This half of a toy-robot gearbox carries the gear train; we need 500,000 a year, indoors. From the axle's centre in the split plane, a journal, 5.5 mm at the outer face 9.4 mm out, widens inward by 1° a side to a thrust step 1 mm out and takes 49 N; a 2 mm pin stands 12 mm behind, the lowest gear's back 4.2 mm out, and a motor can, 20 mm with 15 mm flats and a 6 mm nose, starts at 25.7 mm. The chassis plate takes a body 22.5 mm wide, its front at 11.2 mm with 8 mm free ahead, M3 screws at 20.6 mm, 17.5 mm apart, and a 4 mm pip at 12 mm, while 1.7 × 16 mm screws enter the cover at 23.1 mm, 12 mm apart, and a 1 mm strap with 5.6 mm windows hooks on at 31.4 mm.

The housing is an open tray in injection-moulded ABS, with 1.2 mm side walls, a 1.4 mm face and 1° of draft, so it leaves a plain two-part mould. A boss rises to 1.1 mm from the split plane. It gives the journal 8.1 mm of bearing and takes the step's thrust.

The pin is pressed into a 1.97 mm seat. That seat runs slightly past the outer face, and the chassis pip above closes it. Screw heads sink into 1.5 mm seats, because the chassis plate lies flat on this face.

The can has 0.2 mm of play in its cradle, so two ribs press on its flat by 0.04 mm and fix its height. The strap's hook has a window under its lip, through which the mould's core forms the undercut without a slide. Four 1.7 mm pegs line up the cover. A small holed tab stands at the nose.

CAD program (CadQuery, mm):

```python
"""Gear housing. The half that takes the gear train. It lies open side down here, so its levels are those of the train, negated."""

import math
import cadquery as cq

DRAFT, PIN_DRAFT = 1, 0.6  # walls and journals; holes and ribs
CASE_LENGTH, CASE_WIDTH, CASE_THICK = 36.8, 22.5, 18.8
NOSE, NOSE_RADIUS, CASE_EDGE = 11.2, 4.5, 0.5
CASE_END, CASE_FACE = CASE_LENGTH - NOSE, CASE_THICK / 2
SIDE_WALL, FACE_WALL = 1.2, 1.4
FLOOR = CASE_FACE - FACE_WALL
NECK_D, NECK_FLATS, NECK_LENGTH = 22.3, 18, 11.5
NECK_EDGE = 0.4
CRADLE_PLAY, NOSE_PLAY = 0.2, 0.04  # round the 130 frame's can, and its nose
CLAMP_RIB_D, CLAMP_RIB_PITCH, CLAMP_BITE = 1, 9, 0.04  # two ribs in each half press on the can's flats, which sets the depth of the first mesh
TAB_SIDE, TAB_THICK, TAB_HOLE, TAB_CORNER = 5, 2.4, 2.8, 1
MOUNT_X, MOUNT_PITCH, MOUNT_HOLE, MOUNT_BOSS = 20.6, 17.5, 3, 5.1  # TT gear motor pattern, for two M3 screws
SCREW_X, SCREW_PITCH, SCREW_BOSS = 23.1, 12, 4.1
SCREW_CLEAR = 1.9
HEAD_SEAT_D = 3.4
HEAD_SEAT_DEPTH = 1.5
NOSE_PEG, REAR_PEG = (-8.6, 8.6), (23.7, 9.2)
PEG_D = 1.7
PEG_HEIGHT = 2.5
PEG_BOSS = 3.9
PIP_D, PIP_HEIGHT = 4, 1.8
HOOK_X, HOOK_WIDTH, HOOK_POST, HOOK_LIP, HOOK_GAP, HOOK_HEIGHT = 31.4, 5, 1.3, 0.8, 1.3, 2.3
HOOK_WINDOW = (1.8, 5.4)
LEAD_IN, SMALL_LEAD_IN, ROOT_RADIUS = 0.3, 0.2, 0.3
MOUNTS = [(MOUNT_X, side * MOUNT_PITCH / 2) for side in (1, -1)]
SCREWS = [(SCREW_X, side * SCREW_PITCH / 2) for side in (1, -1)]
NOSE_PEGS, REAR_PEGS = ([(x, y), (x, -y)] for x, y in (NOSE_PEG, REAR_PEG))
MODULE = 0.5
PINION_TEETH, WHEEL_TEETH = 11, 37  # crown to second gear, and third gear to output
CENTRES = MODULE * (PINION_TEETH + WHEEL_TEETH) / 2
RUN_PLAY = 0.1
END_PLAY = 0.1  # at the axle's thrust step; half of it behind the lowest gear
PIN_FOOT = -9.5
PIN_HUB_D = 4
PIN_SEAT_D = 1.97
CROWN_BACK = -4.2
SECOND_FOOT = -1
SECOND_HUB_D = 8.2
JOURNAL_D = 5.5  # at the case's faces
MOTOR_X = 25.7
MOTOR_D = 20
MOTOR_FLATS = 15
CAN_EDGE = 1
MOTOR_NOSE_D = 6


def tan(degrees):
    return math.tan(math.radians(degrees))


def post(diameter, foot, top, draft=0):
    """A round on the z axis, with its diameter at foot, which narrows toward top."""
    top_r = diameter / 2 - abs(top - foot) * tan(draft)
    return (
        cq.Workplane("XZ")
        .polyline([(0, foot), (diameter / 2, foot), (top_r, top), (0, top)])
        .close()
        .revolve(360, (0, 0), (0, 1))
    )


def hub(diameter, root, end):
    """A drafted boss on the z axis with its diameter at end, which blends into the face at root."""
    way = math.copysign(1, end - root)
    root_r = diameter / 2 + (abs(end - root) - ROOT_RADIUS) * tan(DRAFT)
    sag = ROOT_RADIUS * (1 - math.sqrt(0.5))
    return (
        cq.Workplane("XZ")
        .moveTo(root_r + ROOT_RADIUS, root)
        .threePointArc((root_r + sag, root + way * sag), (root_r, root + way * ROOT_RADIUS))
        .lineTo(diameter / 2, end)
        .lineTo(0, end)
        .lineTo(0, root)
        .close()
        .revolve(360, (0, 0), (0, 1))
    )


def bore(diameter, foot, top, lead=LEAD_IN, draft=0):
    """The room of a hole on the z axis: it has its diameter at top, and widens toward a lead-in at foot."""
    r, step = diameter / 2, math.copysign(lead, top - foot)
    mouth = r + abs(top - foot - step) * tan(draft)
    return (
        cq.Workplane("XZ")
        .polyline([(0, foot), (mouth + lead, foot), (mouth, foot + step), (r, top), (0, top)])
        .close()
        .revolve(360, (0, 0), (0, 1))
    )


def axle_bearing(boss):
    """The room of the output shaft's bearing, from a boss's end out to the face; it follows the shaft's draft."""
    return bore(JOURNAL_D + RUN_PLAY, boss, CASE_FACE, SMALL_LEAD_IN, DRAFT)


def case_outline(inset=0):
    return (
        cq.Sketch()
        .push([(CASE_LENGTH / 2 - NOSE, 0)])
        .rect(CASE_LENGTH - 2 * inset, CASE_WIDTH - 2 * inset)
        .reset()
        .vertices("<X")
        .fillet(NOSE_RADIUS - inset)
        .reset()
    )


def half_barrel(diameter, flats, start, end, draft):
    """Half of a flat-sided barrel along x, flat uppermost; its end faces lean by the draft."""
    block = (
        cq.Workplane("XY", origin=((start + end) / 2, 0, 0))
        .rect(end - start, 2 * diameter)
        .extrude(flats / 2, taper=draft)
    )
    return (
        cq.Workplane("YZ", origin=(start - 1, 0, 0))
        .circle(diameter / 2)
        .extrude(end - start + 2)
        .intersect(block)
    )


def gear_room():
    """The room for the gears in one half, round the corner bosses."""
    plan = case_outline(SIDE_WALL)
    for places, diameter in ((MOUNTS, MOUNT_BOSS), (SCREWS, SCREW_BOSS), (NOSE_PEGS, PEG_BOSS)):
        plan = plan.push(places).circle(diameter / 2, mode="s").reset()
    outline = plan.faces("<X").val().outerWire()  # without the scraps behind the rear bosses
    outline = outline.offset2D(-2 * ROOT_RADIUS)[0].offset2D(2 * ROOT_RADIUS)[0]  # in and out again rounds the corners
    return (
        cq.Workplane(obj=outline)
        .toPending()
        .extrude(FLOOR, taper=DRAFT)
        .faces(">Z")
        .edges()
        .fillet(ROOT_RADIUS)
    )


def housing_shell():
    """What both halves share: tray, bulkhead, motor cradle, mounting holes and strap hook."""
    neck_face, neck_end, bulkhead = NECK_FLATS / 2, CASE_END + NECK_LENGTH, MOTOR_X - (MOTOR_FLATS / 2 - CAN_EDGE) * tan(DRAFT)
    shell = cq.Workplane("XY").placeSketch(case_outline()).extrude(CASE_FACE, taper=DRAFT)
    shell = (
        shell.edges()
        .filter(lambda e: e.Center().x > CASE_END - 1 and 1 < e.Center().z < CASE_FACE - 1)
        .fillet(CASE_EDGE + 0.1)
    )
    shell = shell.faces(">Z").edges().fillet(CASE_EDGE)
    shell = shell.union(half_barrel(NECK_D, NECK_FLATS, CASE_END - SIDE_WALL, neck_end, DRAFT))
    shell = shell.faces(">X").edges().filter(lambda e: e.Center().z > 1).fillet(NECK_EDGE)
    shell = shell.cut(gear_room())
    shell = shell.cut(half_barrel(MOTOR_D + CRADLE_PLAY, MOTOR_FLATS + CRADLE_PLAY, bulkhead, CASE_END + 2 * NECK_LENGTH, DRAFT))
    nose_seat = (  # seat of the motor's nose
        cq.Workplane("YZ", origin=(CASE_END + 1, 0, 0))
        .circle((MOTOR_NOSE_D + NOSE_PLAY) / 2)
        .extrude(-SIDE_WALL - 1.5)
    )
    shell = shell.cut(nose_seat)
    rib_z = (MOTOR_FLATS + CLAMP_RIB_D) / 2 - CLAMP_BITE
    ribs = (  # the ribs that clamp the can
        cq.Workplane("YZ", origin=(MOTOR_X + CAN_EDGE, 0, 0))
        .pushPoints([(side * CLAMP_RIB_PITCH / 2, rib_z) for side in (1, -1)])
        .circle(CLAMP_RIB_D / 2)
        .extrude(neck_end - MOTOR_X - 2 * CAN_EDGE)
    )
    shell = shell.union(ribs)
    for x, y in MOUNTS:
        shell = shell.cut(post(MOUNT_HOLE, CASE_FACE, 0, -PIN_DRAFT).translate((x, y, 0)))
    # The hook's lip points to the nose; a window under it lets the core form it.
    lip_x, back_x, top = HOOK_X - HOOK_LIP, HOOK_X + HOOK_POST, neck_face + HOOK_HEIGHT
    hook = (
        cq.Workplane("XZ")
        .polyline([(HOOK_X, neck_face), (back_x, neck_face), (back_x, top), (lip_x, top), (lip_x, neck_face + HOOK_GAP), (HOOK_X, neck_face + HOOK_GAP)])
        .close()
        .extrude(HOOK_WIDTH / 2, both=True)
        .faces(">Z")
        .edges("|Y")
        .fillet(CASE_EDGE)
    )
    window = (
        cq.Workplane("XY")
        .box(*HOOK_WINDOW, neck_face, centered=(True, True, False))
        .translate((HOOK_X - HOOK_WINDOW[0] / 2, 0, 0))
    )
    return shell.union(hook).cut(window)


pin_boss, shaft_boss = END_PLAY / 2 - CROWN_BACK, END_PLAY - SECOND_FOOT
tab_length = TAB_SIDE + SIDE_WALL / 2
tab = (
    cq.Sketch()
    .push([(-NOSE - TAB_SIDE + tab_length / 2, 0)])
    .rect(tab_length, TAB_SIDE)
    .reset()
    .vertices("<X")
    .fillet(TAB_CORNER)
    .reset()
    .push([(-NOSE - TAB_SIDE / 2, 0)])
    .circle(TAB_HOLE / 2, mode="s")
    .reset()
)
housing = housing_shell().union(cq.Workplane("XY").placeSketch(tab).extrude(TAB_THICK))
housing = housing.union(hub(SECOND_HUB_D, FLOOR, shaft_boss)).cut(axle_bearing(shaft_boss))

# locates the gearbox in its chassis
pip = post(PIP_D, CASE_FACE, CASE_FACE + PIP_HEIGHT, DRAFT).faces(">Z").edges().fillet(CASE_EDGE)
housing = (
    housing.union(pip.translate((CENTRES, 0, 0)))
    .union(hub(PIN_HUB_D, FLOOR, pin_boss).translate((CENTRES, 0, 0)))
    .cut(bore(PIN_SEAT_D, pin_boss, -PIN_FOOT).translate((CENTRES, 0, 0)))
)
for x, y in SCREWS:
    housing = housing.cut(post(SCREW_CLEAR, CASE_FACE - HEAD_SEAT_DEPTH, 0, -PIN_DRAFT).translate((x, y, 0)))
    housing = housing.cut(post(HEAD_SEAT_D, CASE_FACE - HEAD_SEAT_DEPTH, CASE_FACE).translate((x, y, 0)))
for x, y in NOSE_PEGS + REAR_PEGS:
    housing = housing.union(post(PEG_D, 0, -PEG_HEIGHT).translate((x, y, 0)))
housing = housing.faces("<Z").edges().chamfer(LEAD_IN)

result = housing
```
